Two upright plates, one on each side, tie a truck's drive plate to its bulkhead and bottom plate; design one that serves both. From the drive end (x) and the floor (z), the bulkhead's rear face is at x = 545, the bottom plate's top at z = 110 and the drive plate's underside at z = 465. The gusset's inner face stands 215 mm from the centre line, where the bottom plate begins at about x = 300. The drive wheel turns about an upright axis at x = 205 on the centre line and sweeps a radius of 189 mm. It pushes up with about 22 kN, shared by the pair. Hoses up to 32 mm thick and cables cross the gusset's plane between x = 415 and 520 and z = 140 and 390. Yearly need: 600.

The wheel's push acts 340 mm behind the bulkhead, so each gusset has to carry 11 kN in bending and shear. A flat plate between the three neighbours does that. It is 20 mm S355, laser-cut and welded along three edges.

The hoses need one large window, 125 x 305 mm with 25 mm corners. It leaves strips 25 mm high above and below. Halfway along the window each strip takes 5.5 kN over a 62 mm lever, plus 8.6 kN along its length. That is about 180 MPa, without counting the plates welded to it.

The foot starts at x = 320, where the bottom plate is sure to be under it. Above z = 350 the edge slants back to x = 275, to hold the drive plate nearer to the wheel. The inner face clears the wheel's sweep by 26 mm. The plate is flat and has no handed features, so one part fits both sides.

The model, in CadQuery:

```python
"""Gusset. x runs from the drive end and z from the floor; y = 0 is a face of the plate, not the truck's centre line."""

import cadquery as cq

BELLY_Z = 70
BOTTOM_T = 40
BULKHEAD_X = 545
GUSSET_T = 20
DRIVE_PLATE_Z = 465
SIDE = "XZ"


def span(u0, u1, v0, v1, r):
    return (
        cq.Workplane(SIDE)
        .center((u0 + u1) / 2, (v0 + v1) / 2)
        .rect(u1 - u0, v1 - v0)
        .extrude(-GUSSET_T)
        .edges("|Y")
        .fillet(r)
    )


BOTTOM_TOP = BELLY_Z + BOTTOM_T

plate = (
    cq.Workplane(SIDE)
    .polyline([
        (320, BOTTOM_TOP),
        (BULKHEAD_X, BOTTOM_TOP),
        (BULKHEAD_X, DRIVE_PLATE_Z),
        (275, DRIVE_PLATE_Z),
        (275, 420),
        (320, 350),
    ])
    .close()
    .extrude(-GUSSET_T)
    .edges(cq.selectors.NearestToPointSelector((320, GUSSET_T / 2, 350)))
    .fillet(40)
    .cut(span(400, 525, 135, 440, 25))  # hoses and cables
)

result = plate
```
